A 24 kg robot arm stands on a steel column. This piece joins the two. Datum: the column's axis, at the face under the arm.

- Below: a steel tube, 133 outside with a 3 mm wall, centred on the axis.
- Above: the arm's foot, 172 in diameter with a 12 mm flange. It has four 9 mm holes for M8 at 45 degrees and two 6.1 mm holes for 6 mm dowels at 0 and 180 degrees, all on a 154 circle. Tools reach it only from above.
- The arm can tilt the joint with 200 N m and twist it with as much.
- An exchanged arm must stand exactly where the old one stood.
- No water may enter the column from above.
- 100 a year.

A plain disc does all of this: S235, 180 mm across and 10 mm thick, laser-cut, welded on the tube and then faced. It has no centre hole, so it also shuts the column against water.

The screws can only come from above, so the disc itself is tapped M8. Ten millimetres of thread is 1.25 diameters. A tilt of 200 N m puts about 920 N on each of two screws, or 1300 N on one when the arm leans over a diagonal, so the joint is lightly loaded.

The threads begin 6.5 mm outside the tube, which leaves room for the weld. The disc stands 4 mm past the foot all round.

Welding pulls a disc out of true, and a foot that rocks by 0.1 mm across its 172 mm moves the end of the stretched arm, 1053 mm out, by 0.6 mm. The disc is therefore cut from 12 mm plate, and its top is faced once it is welded, which leaves the 10 mm. The four threads are tapped, and the two 6 mm dowel holes reamed, only after that. The dowels then bring any replacement arm back to the same place, provided that every arm, the first one too, is turned clockwise against them before its screws are tightened. Otherwise the 0.1 mm of play in the foot's holes could shift the arm's end by 1.4 mm.

CAD program (FreeCAD, mm):

```python
"""Column top. Its underside, on the tube, is z = 0; the datum, the face under the arm, is z = 10."""

import math
import FreeCAD as App
import Part
from FreeCAD import Vector

HEAVY = 10  # finished: cut from 12 plate, and faced on top after welding, before the holes are made
FOOT_D = 172
FOOT_PCD = 154
DOWEL_D = 6


def ring_of(d, count, start=0):
    return [(d / 2 * math.cos(a), d / 2 * math.sin(a)) for a in (math.radians(start + 360 * k / count) for k in range(count))]


def rods(d, z0, z1, at):
    return [Part.makeCylinder(d / 2, z1 - z0, Vector(x, y, z0)) for x, y in at]


FOOT_SCREWS, FOOT_DOWELS = ring_of(FOOT_PCD, 4, 45), ring_of(FOOT_PCD, 2)

top = Part.makeCylinder((FOOT_D + 8) / 2, HEAVY)
top = top.cut(rods(8, -1, HEAVY + 1, FOOT_SCREWS))
top = top.cut(rods(DOWEL_D, -1, HEAVY + 1, FOOT_DOWELS))

result = top
Part.show(result)
```
